- The service cover of a round robot base. Behind it lie the battery, the computer, the power board and the brake releases, so it comes off often, straight to the rear.
- Positions from the robot's centre, y rearward, heights from the floor.
- It continues a front cover of radius 240 that ends at y = -0.2, half the seam's gap short of y = 0, and spans 96 to 298 high. Two tongues on each side of that cover reach 10 mm past the seam, at 130 and 265, just inside radius 237.
- A band's lip of radius 236.7 stands inside the top edge.
- A charging panel, 128 x 90 with 8 mm corners, is centred 232 high and stays on the robot.
- Fixing: an upright steel flange, face at y = 212, M4 threads at x ±78, 201 high.
- Indoors, wiped daily; 1,000 a year.

Whoever swaps a battery should face as few screws as possible. The front cover's tongues keep the side edges from being pushed in, and the band's lip does the same for the top, so two M4 screws are enough once the side edges are also held from springing out.

The lip and the front cover's tongues don't hold them that way: from the screws to the edge the 3 mm wall, 202 high, would bend out about 6 mm for each newton of pull (0.47 x 238³ / (2,200 x 454)). So the cover has two tongues of its own on each side, at 150 and 245 high, reaching 10 mm forward past the seam just inside the front cover's wall. They slide out straight to the rear, so the two screws remain enough.

The cover is a half drum in ABS, radius 240, with a 3 mm wall, injection moulded and drawn straight to the rear. That is also the way it comes off. Its 237 mm inner radius slips over the lip and the front cover's tongues.

The flange lies well inside the skin, so each screw sits at the bottom of a 10 mm well. The well's 3 mm floor bears on the steel at y = 212, and the screw pulls on solid plastic instead of bending the skin. The screw holes are 4.5 mm.

The opening for the charging panel is 130 x 92 mm, 1 mm clear all round, so the panel and its wires stay in place when the cover is off.

The model, in CadQuery:

```python
"""Rear base cover. Comes off with two screws, for the computer, the power board and the battery"""

from math import radians, tan
import cadquery as cq

WALL = 3
SEAM = 0.2  # half the gap between front and rear covers
BASE_R = 240
COVER_Z = 96
BAND_Z = 298
DECK_REAR = 212
PORT_Z = 232
PORT_SIZE = (128, 90)
REAR_SCREW_Z = 201
REAR_SCREW_X = 78
WELL_D = 10  # sunk seat of an M4 screw in a moulding


def peg(at, d, length, draft=1):
    """A boss or core pin that is d across at its start and widens by the draft towards the rear."""
    end_r = d / 2 + length * tan(radians(draft))
    return cq.Workplane(obj=cq.Solid.makeCone(d / 2, end_r, length, cq.Vector(*at), cq.Vector(0, 1, 0)))


def drum(inset=0):
    return cq.Workplane("XY").circle(BASE_R - inset).extrude(400)


def tongues(x, z, reach):
    """A rib inside each side, reaching forward past the seam behind the front cover's wall; x is the inner wall, into which it runs out."""
    plan = [(x - 7, -10), (x - 2, -10), (x - 0.4, -6), (x - 0.4, 2), (x + 1, 2), (x + 1, reach), (x - 7 - reach / 60, reach)]
    root = 0.9 + reach / 100
    taper = (
        cq.Workplane("YZ", origin=(-300, 0, 0))
        .polyline([(-12, z - 0.8), (-12, z + 0.8), (reach, z + root), (reach, z - root)])
        .close()
        .extrude(600)
    )
    return (
        cq.Workplane("XY", origin=(0, 0, z - 3))
        .polyline(plan)
        .close()
        .extrude(6)
        .intersect(taper)
        .mirror("YZ", union=True)
    )


REAR_COVER_SEATS = [(s * REAR_SCREW_X, DECK_REAR, REAR_SCREW_Z) for s in (-1, 1)]

cover = (
    cq.Workplane("XY", origin=(0, 0, COVER_Z))
    .circle(BASE_R)
    .extrude(BAND_Z - COVER_Z)
    .intersect(cq.Workplane("XY", origin=(0, SEAM, 0)).box(600, 300, 400, centered=(True, False, False)))
)

# hollow, with the screw bosses left standing
core = drum(WALL)
for at in REAR_COVER_SEATS:
    core = core.cut(peg(at, WELL_D + 5, 40))
cover = cover.cut(core)

for z in (150, 245):  # keep the side edges from springing out
    cover = cover.union(tongues(BASE_R - WALL, z, 70).intersect(drum(WALL / 2)))

for x, y, z in REAR_COVER_SEATS:
    cover = cover.cut(peg((x, y + WALL, z), WELL_D, 40))
screw_holes = (
    cq.Workplane("XZ", origin=(0, DECK_REAR, REAR_SCREW_Z))
    .pushPoints([(-REAR_SCREW_X, 0), (REAR_SCREW_X, 0)])
    .circle(4.5 / 2)
    .extrude(-WALL)
)
cover = cover.cut(screw_holes)

port = (
    cq.Workplane("XZ", origin=(0, BASE_R + 1, PORT_Z))
    .rect(PORT_SIZE[0] + 2, PORT_SIZE[1] + 2)
    .extrude(20)
    .edges("|Y")
    .fillet(9)
)
result = cover.cut(port)
```
